- Closes a well on a mower's lid, guides the plunger that rises in it, and stops the plunger when somebody lifts the mower by its cover.
- Datum: the well's rim, 20.6 mm across outside.
- Two bosses, level with the rim, stand 15 mm to either side of the centre, with pilots for 2.9 mm screws.
- Plunger: stem 10.3 mm across at its root, 9.9 mm at its top; flange 16 mm across, which meets the cap at the datum.
- A rubber mount 15 mm across sits on the plunger, 7.5 mm above the datum at rest.
- Upward pull: 75 N at most. The post also leans on the guide with 13 N.
- Outdoors, in rain.
- Needed: 120,000 a year.

The pull of 75 N reaches two small screws, 38 N each, through a thin plate. PA6-GF30 has the strength for that at 2.5 mm, and moulding gives plate and guide in one piece.

The plate is a 21 mm disc over the well with two ears, 9 mm wide, for the screws. Under it the plunger's flange bears on a ring from about 10.7 to 16 mm across, some 110 mm², so the pressure stays near 0.7 MPa.

A plate alone would guide the stem over only 2.5 mm. A collar extends the bore to 6.5 mm, which steadies the leaning post and still stays 1 mm below the rubber mount.

The bore is 10.5 mm at the top and widens slightly downward. This follows the stem's taper and lets the core draw.

The model, in OpenSCAD:

```openscad
// Post cap.

$fn = 96;

SMALL = [2.9, 2.3, 3.4, 6];
POST_PITCH = 15;

// A boss or a core pin: d across at its tip, and wider toward its root.
module peg(d, z_tip, z_root, draft = 0.75) {
    root = d + 2 * (z_tip - z_root) * tan(draft);
    translate([0, 0, z_root])
        cylinder(h = z_tip - z_root, d1 = root, d2 = d);
}

module plate() {
    difference() {
        union() {
            circle(10.5);
            hull()
                for (x = [-POST_PITCH, POST_PITCH])
                    translate([x, 0]) circle(d = 9);
        }
        for (x = [-POST_PITCH, POST_PITCH])
            translate([x, 0]) circle(d = SMALL[2]);
    }
}

module cap() {
    difference() {
        union() {
            linear_extrude(height = 2.5) plate();
            peg(14.6, 6.5, 2);
        }
        peg(10.5, 7, -1, 0.6);
    }
}

cap();
```
